Rollers along the upper edge of a solar array carry a cleaning robot's pull down the slope. Each turns on a stem that hangs from a bar in the robot.

- The bar is 10 mm thick and tapped M12, with a 2 mm sheet on top of it. A locknut 10.8 high goes above the sheet.
- The roller turns on its own bearings, whose inner sleeve has a 12 mm bore, 18 mm outside and 30 mm length. The sleeve is clamped endwise from below by a washer and an M6 screw.
- The sleeve's top lies 14 mm below the bar, and the height must be adjustable by 5 mm either way.
- Where modules don't line up, one roller may take the whole 210 N, sideways at mid-sleeve.
- The stem must be held from below while the locknut is tightened.
- Fully exposed to weather; 1,200 a year.

Height is set by screwing the stem in or out, so thread, spanner grip and journal share one piece, turned from 17 mm hexagon bar. 303 stainless needs only passivating outdoors.

The hexagon is left 8 mm long. It gives the spanner its hold and is the shoulder that the sleeve is clamped against. Above it, 6 mm stay free to the bar, enough for the upward setting. The M12 thread then reaches 43 mm above the sleeve, so at the lowest setting it still passes through the locknut.

The journal is 11.97 across and 29.5 long, half a millimetre shorter than the sleeve, so the screw clamps the sleeve. Its end is tapped M6.

The thread runs out in a 9.4 mm relief. The highest stress comes at the lowest setting, in the thread's 9.85 mm core at the bar's underside. There 210 N acts on a lever of 34 mm and gives 76 MPa.

The model, in build123d:

```python
"""Guide stem. Its M12 thread sets the roller's height; the hexagon holds it while the locknut is drawn."""

from build123d import *

PITCH = {3: 0.5, 4: 0.7, 5: 0.8, 6: 1, 8: 1.25, 10: 1.5, 12: 1.75}
LEAD_IN = 0.5
END_GAP = 0.5
END_TAP = 16
END_DRILL = 20
GUIDE_SLEEVE_L = 30
STEM_HEX, STEM_HEX_L, STEM_THREAD, STEM_RELIEF, STEM_RELIEF_D, JOURNAL_D = 17, 8, 35, 4, 9.4, 11.97


def profile(*points):
    """Half the section of a round piece, as (radius, z)."""
    with BuildSketch(Plane.XZ) as sketch:
        with BuildLine():
            Polyline(*points, close=True)
        make_face()
    return sketch.sketch


def hexagon(z, flats):
    with BuildSketch(Plane.XY.offset(z)) as sketch:
        RegularPolygon(flats / 2, 6, major_radius=False)
    return sketch.sketch


def tapped(d, thread, drilled):
    """A blind tapped hole that runs from the origin toward -z."""
    core = (d - PITCH[d]) / 2
    with BuildPart() as hole:
        revolve(profile((0, 0), (d / 2, 0), (d / 2, -thread), (core, -thread), (core, -drilled), (0, -drilled - 0.6 * core)), Axis.Z)
    return hole.part


JOURNAL_L = GUIDE_SLEEVE_L - END_GAP

top, relief, journal = STEM_HEX_L + STEM_THREAD, STEM_HEX_L + STEM_RELIEF, JOURNAL_D / 2
with BuildPart() as stem:
    revolve(profile((0, -JOURNAL_L), (journal - LEAD_IN, -JOURNAL_L), (journal, LEAD_IN - JOURNAL_L), (journal, 0), (journal, STEM_HEX_L), (STEM_RELIEF_D / 2, STEM_HEX_L),
                    (STEM_RELIEF_D / 2, relief), (6, relief), (6, top - 1.2), (4.8, top), (0, top)), Axis.Z)
    extrude(hexagon(0, STEM_HEX), STEM_HEX_L)
    with Locations(Pos(0, 0, -JOURNAL_L) * Rot(180, 0, 0)):
        add(tapped(6, END_TAP, END_DRILL), mode=Mode.SUBTRACT)

result = stem.part
```
